We need a cap that keeps a pair of 6004 bearings in the beam of a ceiling-rail vehicle. Datum is the end face of the beam's bearing boss, on the bearing axis.

The boss is an octagon, 61 across flats, with four M3 threads on a 26 mm radius, 90° apart. Toward the middle of the beam, a pad for the hoist body, 22 mm wide, rises 8 mm above the face; its near side is 30 mm from the axis. The outer ring of the last bearing lies flush with the face; its bare rim runs from 36.5 to 42 mm diameter, and the seal lies inside that. A collar of 26 mm diameter turns in the middle. From 4.5 mm off the face a lock washer turns, 36 mm across its tabs. The hoist body's top is 8 mm off the face.

In service the weight pulls the beam away from this side of the bearings. Only when the unit lies on its back does the cap carry half the beam, about 10 N. It is wiped with alcohol. 800 a year.

A load of 10 N asks for little, so the cap is a plain disc, turned from 6061 and drilled for four M3 screws.

The bore is 37 mm. It covers the outer ring by 2.5 mm all round, stays 0.25 mm outside the seal's edge and leaves 5.5 mm to the turning collar. The outside is 59 mm: it stays within the boss's 61 mm flats, clears the pad by 0.5 mm and leaves 1.8 mm of metal beyond the 3.4 mm screw holes.

At 3 mm thick it passes 1.5 mm under the lock washer. With 3 mm screw heads on top it takes 6 of the 8 mm below the hoist body. It needs no spigot, because the bearing is centred by its seat in the beam and the cap only has to press on its face.

The part in CadQuery (millimetres):

```python
"""Bearing cap."""

import cadquery as cq

CLEAR = {2: 2.2, 3: 3.4, 4: 4.5, 5: 5.5, 6: 6.6, 8: 9}
BOSS_BORE = 37
CAP_D, CAP_T, CAP_SCREW_R = 59, 3, 26

CAP_HOLES = [(CAP_SCREW_R, 0), (0, CAP_SCREW_R), (-CAP_SCREW_R, 0), (0, -CAP_SCREW_R)]


def make_ring(bore, outside, length):
    return cq.Workplane("XY").circle(outside / 2).circle(bore / 2).extrude(length)


result = (
    make_ring(BOSS_BORE, CAP_D, CAP_T)
    .cut(cq.Workplane("XY").pushPoints(CAP_HOLES).circle(CLEAR[3] / 2).extrude(CAP_T))
)
```
